The job is to screen a small measuring board from electrical noise in a pressure transmitter. It compares capacitances to a few hundredths of a picofarad.

Heights are from the back of the ceramic cell, 30 mm across, on which everything stands. The board is 22 mm across and lies from 2 to 3 mm up; leave another 5 mm above it for components and the bend of its lead. The lead's plug passes a 9 mm hole and is already attached when this piece goes on.

The cell's outer rim is metallised and is circuit ground. A plastic ring of 27.5 mm bore presses down on that rim with 130 to 470 N, and a steel ring of the same bore follows above it. A second board lies 16 mm up. We build 2,000 a year, for 0 to 60 °C.

The clamping force is there anyway, so I let it make the ground contact: a brim of 30 mm lies on the metallised rim under the plastic ring. No solder is needed, and the shield lifts off again.

The rest is a cup, 24 mm inside and 9 mm high. It clears the board by 1 mm all round and leaves 5.6 mm above it. Outside it measures 24.8 mm, so it stands 1.35 mm clear of the rings' bore, and the curve at its foot ends at 27.2 mm, just inside them. A 9 mm hole in the top passes the lead's plug.

Brass C260, 0.4 mm thick, draws well. The blank is about 42 mm, 1.7 times the cup, so one draw is enough with inner radii of 1.2 mm, three thicknesses. Tin keeps the contact face from tarnishing.

The part in OpenSCAD (millimetres):

```openscad
// Shield. The plastic ring presses its brim onto the cell's metallised rim, which is circuit ground.

$fn = 192;
eps = 0.01;

POCKET_D = 32.5;
SHIELD_D = 24;
SHIELD_H = 9;
SHIELD_T = 0.4;
SHIELD_BEND = 1.2;
SHIELD_FLANGE_D = 30;
LEAD_HOLE = 9;

ARC_STEPS = 24;


// The points of an arc, from one angle to another.
function arc(centre, radius, from, to) =
    [for (i = [0 : ARC_STEPS])
        let (a = from + (to - from) * i / ARC_STEPS)
        centre + radius * [cos(a), sin(a)]];


// Half the section of a solid whose top has the form of a flanged cup.
module hat(diameter, floor, top, foot_radius, top_radius, brim, base = -SHIELD_H) {
    polygon(concat(
        [[0, base], [brim / 2, base], [brim / 2, floor]],
        arc([diameter / 2 + foot_radius, floor + foot_radius], foot_radius, 270, 180),
        arc([diameter / 2 - top_radius, top - top_radius], top_radius, 0, 90),
        [[0, top]]
    ));
}

module shield_outside(brim) {
    hat(SHIELD_D + 2 * SHIELD_T, SHIELD_T, SHIELD_H, SHIELD_BEND, SHIELD_BEND + SHIELD_T, brim);
}

module shield_inside(brim) {
    hat(SHIELD_D, 0, SHIELD_H - SHIELD_T, SHIELD_BEND + SHIELD_T, SHIELD_BEND, brim,
        base = -SHIELD_H - eps);
}

module shield() {
    rotate_extrude()
        difference() {
            shield_outside(SHIELD_FLANGE_D);
            shield_inside(POCKET_D);
            // lead hole
            translate([-eps, -SHIELD_H - eps])
                square([LEAD_HOLE / 2 + eps, 2 * (SHIELD_H + eps)]);
        }
}

shield();
```
